The last joint of a robot's wrist has its reducer in the open, about 400 mm from the arc. We want its front covered, and the edge round the turning tool flange protected.

Datum: the reducer's seat on the wrist; z runs forward along the axis, in mm.

- Reducer housing: a flange 115 across from z = 0 to 9, then a body 86 across up to z = 17. Eight M4 screws on a 102 circle hold it, with threads in the wrist behind.
- Tool flange: 80 across, from z = 18 to 31, turning at up to 600°/s.
- At the joint's zero, an 8 wide gauge is laid across from a notch in the tool flange, midway between two of the screws. That notch's floor is at z = 24.

The screws carry the joint's peak of 45 N m and must not lose their grip. Spatter is constant. Number per year: 600.

The reducer's eight screws already stand where a cover needs fixing, so the ring goes under their heads and needs no screws of its own. It bears on the reducer's flange at z = 9, and the heads sit at z = 16 in counterbores. The screws thus clamp 7 mm of aluminium along with the flange. Each passes on 45 / 0.051 / 8 = 110 N by friction, which is little for an M4.

It is turned from aluminium tube, as every face but the counterbores and the notch is round. Outside it is 119 mm, just enough to wrap the 115 mm flange down to 0.3 mm above the seat, so it never touches the wrist.

In front the bore narrows to 82 mm. That leaves 1 mm round the tool flange and overlaps it by 5 mm in length, so spatter finds no straight way to the reducer's output. The front edge is rounded by 3 mm. A notch 2.5 mm deep takes the gauge. Its floor is at z = 20.5, which is 3.5 mm behind that of the flange's notch, so the gauge needs a step of 3 mm and then reaches 2 mm into the ring. A straight one would pass 1 mm in front of it.

CAD program (CadQuery, mm):

```python
"""J6 nose ring."""

import cadquery as cq

STOCK = 3  # how far the notch's cut runs out in front of the face
CLEAR = {3: 3.4, 4: 4.5, 5: 5.5, 6: 6.6, 8: 9, 10: 11, 12: 13.5}
NOTCH_WIDTH = 8
NOTCH_LENGTH = 16

# size 25
J6_GEAR_OD, J6_GEAR_FLANGE = 115, 9
J6_GEAR_PCD, J6_GEAR_COUNT, J6_GEAR_SCREW = 102, 8, 4
J6_GEAR_BODY, J6_GEAR_RISE = 86, 17


def notch(at, r, depth):
    """A zero notch in the face z = 0 of at, outward along x from radius r."""
    cutter = (
        cq.Workplane("XY")
        .box(NOTCH_LENGTH, NOTCH_WIDTH, depth + STOCK, centered=(True, True, False))
        .edges("|Z")
        .fillet(3.5)
        .translate((r + NOTCH_LENGTH / 2, 0, -depth))
    )
    return cq.Workplane(obj=cutter.val().moved(at))


TOOL_D = 80
J6_NOSE_D, J6_NOSE_LENGTH, J6_NOSE_SEAT = 119, 23, 16

outer_r = J6_NOSE_D / 2
flange_r = (J6_GEAR_OD + 0.3) / 2
body_r = (J6_GEAR_BODY + 0.2) / 2
tool_r = (TOOL_D + 2) / 2

nose = (
    cq.Workplane("XZ")
    .moveTo(flange_r, 0.3)
    .lineTo(outer_r - 1, 0.3)
    .lineTo(outer_r, 0.3 + 1)
    .lineTo(outer_r, J6_NOSE_LENGTH - 3)
    .tangentArcPoint((outer_r - 3, J6_NOSE_LENGTH), relative=False)
    .lineTo(tool_r + 0.5, J6_NOSE_LENGTH)
    .lineTo(tool_r, J6_NOSE_LENGTH - 0.5)
    .lineTo(tool_r, J6_GEAR_RISE + 0.5)
    .lineTo(body_r, J6_GEAR_RISE + 0.5)
    .lineTo(body_r, J6_GEAR_FLANGE + 0.5)
    .lineTo(body_r + 0.5, J6_GEAR_FLANGE)
    .lineTo(flange_r, J6_GEAR_FLANGE)
    .close()
    .revolve(360, (0, 0, 0), (0, 1, 0))
)

nose = (
    nose.copyWorkplane(cq.Workplane("XY", origin=(0, 0, J6_NOSE_LENGTH)))
    .polarArray(J6_GEAR_PCD / 2, 180 / J6_GEAR_COUNT, 360, J6_GEAR_COUNT)
    .cboreHole(CLEAR[J6_GEAR_SCREW], 8, J6_NOSE_LENGTH - J6_NOSE_SEAT)
)

result = nose.cut(notch(cq.Location((0, 0, J6_NOSE_LENGTH), (0, 0, 1), 90), 34, 2.5))
```
